Between a robot's column and its wider screen head, a cover must hide the steel bracket and cables and carry two small units.

Datum: the centre of the column's top; the front is -y.

- Column: 100 by 60 mm, R18, with 2.5 mm walls. Two 12 mm wide pads stand inside the rear wall at x = ±14.
- The bracket's foot, 90 by 50 mm, is screwed down inside the cover by M6 at (±36, ±16). Those screws carry the head and must stay tight for years.
- The head is 250 mm wide. Its lower front edge is at y = -35, 85 mm up; its underside falls backward at 10 to 14 degrees. A narrow, even gap is wanted.
- On the front: a 12 mm button 69 mm up, and a 12 mm camera 31 mm up that must not turn.
- Both faces are in guests' reach; indoor use.
- 600 a year. Injection moulds are limited to 300 mm.

This cover has to fit the column at one end and the head at the other, and needs a floor inside. A formed sheet is true on one face only, so I injection-mould it in ABS; it fits the mould limit.

It flares from the column's 100 mm toward 186 mm at 88 mm up, and is cut to the head's shape with a gap of 0.4 mm along the sides, 0.8 mm at the front edge and 1.2 mm at the rear, where the head's rear shell needs room to draw off. So the gap is narrow, but not even. The cut must be moved to 1.2 mm from the head all round, as the rear can't come closer; the model still has the uneven gap. Since the cover only widens upward, and front and back lean 1 degree, it draws straight along the column. The wall is 3 mm. Cut plain, the rim would end in a sharp outer edge, of about 40 degrees at the flared sides and 57 at the rear, which guests can touch under the head. So that edge is rounded to 0.5 mm all round. The mould parts along the rounding's widest line, so the cover still draws.

The floor has 10.4 mm holes at the four screws. Steel spacers stand in them, so the head clamps through metal. A 52 by 46 mm opening passes the cables. Two lips reach 3 mm into the column with 0.2 mm of play; the rear one fits between the pads and centres the cover.

Button and camera have 12.2 mm holes, drilled after moulding. The camera's has a 2 mm keyway against turning.

The model, in CadQuery:

```python
"""Neck."""

import math
import cadquery as cq

SIDES = (1, -1)  # the robot's left, its right


def tan(angle):
    return math.tan(math.radians(angle))


def four(x, y, about=(0, 0)):
    return [(about[0] + i * x, about[1] + k * y) for i in SIDES for k in (-1, 1)]


WALL = 3
MOULD_WALL, MOULD_DRAFT = 2.5, 2  # the head's moulded shells
KEYWAY = (2, 1.3)
SEAM = 0.8
COLUMN, COLUMN_Y, COLUMN_TOP_Z = (100, 60, 18), -182, 865  # the centre of its top, in the robot's coordinates, is the neck's origin
COLUMN_WALL = 2.5
PORTS = four(36, 16)
COLUMN_PAD = (12, 8)  # ribs that take the shelf's screws
NECK_H, NECK_DRAFT, NECK_LIP = 88, 1, (40, 2, 3)
NECK_HALF_WIDTHS = [50, 50.5, 52, 54, 57, 61, 67, 77, 93]  # at even steps up the neck
NECK_OPENING = (52, 46, 8)
NECK_RIM_R = 0.5  # guests can touch the rim's outer edge under the head
NECK_SPACER = (10, 6.4, WALL)  # the head's screws clamp through steel, not through the neck's floor
BUTTON_Z = 934
CAMERA_Z = 896
NECK_UNIT_D = 12
BLOCK_SCREW_X = 14
HEAD, HEAD_TILT, CHIN_Y, CHIN_Z = (250, 224, 54), 12, -217, 950  # the chin is the head's lower front edge, in the robot's coordinates
BEZEL_DEEP = 14
BEZEL_LIP = 1.2
HEAD_DEEP = 72
HEAD_EDGE = 24


def on_neck(z):
    """A place on the neck's front, in the neck's coordinates, z outward."""
    rise = z - COLUMN_TOP_Z
    return cq.Plane(
        origin=(0, -COLUMN[1] / 2 - rise * tan(NECK_DRAFT), rise),
        xDir=(1, 0, 0),
        normal=(0, -math.cos(math.radians(NECK_DRAFT)), -math.sin(math.radians(NECK_DRAFT))),
    )


def keyway(place, d, size=KEYWAY):
    """The keyway for a panel unit of diameter d, in the open part."""
    return cq.Workplane(place).box(d / 2 + size[1], size[0], 4 * MOULD_WALL, centered=(False, True, True))


def rounded(width, height, r):
    return cq.Sketch().rect(width, height).vertices().fillet(r).reset()


def neck_form(wall=0):
    """The flare from the column's section up to the head. With wall: the room inside, above the floor."""
    widths, step = NECK_HALF_WIDTHS, NECK_H / (len(NECK_HALF_WIDTHS) - 1)
    sections = []
    for k, half in enumerate(widths):
        low, high = max(k - 1, 0), min(k + 1, len(widths) - 1)
        slope = (widths[high] - widths[low]) / ((high - low) * step)
        section = rounded(
            2 * (half - wall * math.hypot(1, slope)),
            COLUMN[1] + 2 * (k * step * tan(NECK_DRAFT) - wall),
            COLUMN[2] - wall,
        )
        sections.append(section.moved(cq.Location(cq.Vector(0, 0, k * step))))
    wires = [face.outerWire() for section in sections for face in section]
    form = cq.Workplane(obj=cq.Solid.makeLoft(wires))
    if wall:
        form = form.cut(cq.Workplane("XY").box(2 * HEAD[0], 2 * HEAD[0], 2 * WALL))
        form = form.faces("<Z").edges().fillet(1)
    return form


def chin_form():
    """The head's side view, half a seam larger, run right across: the neck ends on it. In the neck's coordinates."""
    chin, top = -SEAM / 2, HEAD[1] / 2
    back = -HEAD_DEEP - BEZEL_LIP - SEAM / 2  # room to draw the head's rear shell off the lip of its front frame
    lean = math.radians(90 - HEAD_TILT)
    plane = cq.Plane(
        origin=(0, CHIN_Y - COLUMN_Y, CHIN_Z - COLUMN_TOP_Z),
        xDir=(0, math.cos(lean), math.sin(lean)),
        normal=(1, 0, 0),
    )
    side = (
        cq.Sketch()
        .polygon([
            (chin, 10),
            (chin, -BEZEL_DEEP),
            (chin - (back + BEZEL_DEEP) * tan(MOULD_DRAFT), back),
            (top, back),
            (top, 10),
            (chin, 10),
        ])
        .vertices(cq.selectors.NearestToPointSelector((chin, back, 0)))
        .fillet(HEAD_EDGE + SEAM / 2)
        .reset()
        .vertices(cq.selectors.NearestToPointSelector((chin, -BEZEL_DEEP, 0)))
        .fillet(100)  # a smooth bend, so that the rim's rounding runs on over it
        .reset()
    )
    return cq.Workplane(plane).placeSketch(side).extrude(HEAD[0] / 2, both=True)


def neck_lips():
    """Two lips under the floor that locate the neck in the column's bore."""
    y = COLUMN[1] / 2 - COLUMN_WALL - 0.2 - NECK_LIP[1] / 2
    return (
        cq.Workplane(cq.Plane(origin=(0, 0, 0), xDir=(1, 0, 0), normal=(0, 0, -1)))
        .moveTo(0, y)
        .rect(*NECK_LIP[:2])
        .moveTo(0, -y)
        .rect(2 * BLOCK_SCREW_X - COLUMN_PAD[0] - 0.4, NECK_LIP[1])
        .extrude(NECK_LIP[2], taper=5)
    )


def neck_floor_holes():
    opening = cq.Workplane("XY").placeSketch(rounded(*NECK_OPENING)).extrude(WALL + 1)
    ports = cq.Workplane("XY").pushPoints(PORTS).circle(NECK_SPACER[0] / 2 + 0.2).extrude(WALL + 1)
    return opening.union(ports)


NECK_HOLE = NECK_UNIT_D + 0.2

neck = neck_form().cut(chin_form())
upward = [e for f in neck.faces().vals() if f.normalAt().z > 0.5 for e in f.Edges()]
rim = [e for e in upward if sum(e.isSame(other) for other in upward) == 1]
neck = neck.newObject(rim).fillet(NECK_RIM_R)  # the rim's outer edge, while the neck is still solid
neck = neck.cut(neck_form(WALL)).union(neck_lips()).cut(neck_floor_holes())
for z in (BUTTON_Z, CAMERA_Z):
    neck = neck.cut(cq.Workplane(on_neck(z)).circle(NECK_HOLE / 2).extrude(2 * WALL, both=True))
neck = neck.cut(keyway(on_neck(CAMERA_Z), NECK_UNIT_D))

result = neck
```
